The hinged cover of our mower is held shut by a slam latch in its nose. I need the fixed catch on the frame.

It stands on a 25 mm square steel tube that runs across the machine. The datum is the middle of the tube's top face, with x forward and z up. The latch bolt is 14 mm wide. When shut, its tip is at x = 76 and its top at z = 21.5. It withdraws forward by 12 mm. The bolt's underside is bevelled, so that it can be pushed back as the cover falls. The latch case and its steel shelf begin at x = 86, and the cover can shift back by about 2 mm.

Leave 1 to 2 mm of vertical play. Allow 300 N upward on the catch, from someone tugging at the locked cover. One per machine, 150 a year.

The bolt has to pass under a nose that reaches forward from the tube, so the part is a hook standing on edge. I cut it by laser from 8 mm S235 and weld its 21 mm foot to the tube.

Its underside lies at z = 23, which gives the bolt 1.5 mm of play. The tip ends at x = 81. The bolt then overlaps it by 5 mm, and withdrawing by 12 mm frees it with 7 mm to spare. There are also 5 mm to the latch case, more than the cover's shift.

Above the tip the edge slopes back from z = 27 to 37. The falling bolt's bevel meets this slope and is pushed forward.

A 300 N tug acts about 78 mm from the foot's middle. The 23 N m on 8 × 21² / 6 = 588 mm³ makes 40 MPa, and the slimmer arm sees about the same. All corners but those of the foot and the tip are rounded by 5 mm.

CAD program (OpenSCAD, mm):

```openscad
// Striker, drawn lying flat: x runs forward, y up from the tube's top, and z through the plate from one face. x = 0 is the tube's middle.

$fn = 96;

PLATE = 8; // thickness
TUBE = 30;
SLIDE = 25;
RAIL_Z = 243;
RAIL_X = [-20, 725];
RAIL_TOP = RAIL_Z + TUBE / 2;
NOSE_X = RAIL_X[1] - TUBE / 2;
NOSE_TOP = RAIL_TOP + SLIDE;
LOOP_Z = [268, 301];
LOOP_WIRE = 7;
LATCH_PLAY = 1.5;
STRIKER_TIP = 791;
ROUND = 5;

foot = SLIDE / 2 - 2;
tip = STRIKER_TIP - NOSE_X;
under = LOOP_Z[1] + LOOP_WIRE / 2 + LATCH_PLAY - NOSE_TOP;

// each corner is [x, y, radius]
outline = [
    [-foot, 0, 0],
    [foot, 0, 0],
    [foot, under - 8, ROUND],
    [foot + 20, under, ROUND],
    [tip, under, 0],
    [tip, under + 4, 0],
    [tip - 12, under + 14, ROUND],
    [-foot, under + 18, ROUND]
];

function xy(p) = [p[0], p[1]];
function unit(v) = v / norm(v);

// points of the arc that rounds corner p between its neighbours a and b
function arc(a, p, b, r) =
    let (
        u = unit(a - p),
        v = unit(b - p),
        half = acos(u * v) / 2,
        centre = p + unit(u + v) * r / sin(half),
        middle = atan2(-u[1] - v[1], -u[0] - v[0]),
        sweep = sign(u[1] * v[0] - u[0] * v[1]) * (180 - 2 * half),
        steps = ceil($fn * abs(sweep) / 360)
    )
    [for (i = [0 : steps])
        let (t = middle + sweep * (i / steps - 0.5))
        centre + r * [cos(t), sin(t)]];

module rounded_polygon(corners) {
    n = len(corners);
    polygon([
        for (i = [0 : n - 1])
            let (p = xy(corners[i]), r = corners[i][2])
            each r > 0
                ? arc(xy(corners[(i + n - 1) % n]), p, xy(corners[(i + 1) % n]), r)
                : [p]
    ]);
}

module striker() {
    linear_extrude(height = PLATE)
        rounded_polygon(outline);
}

striker();
```
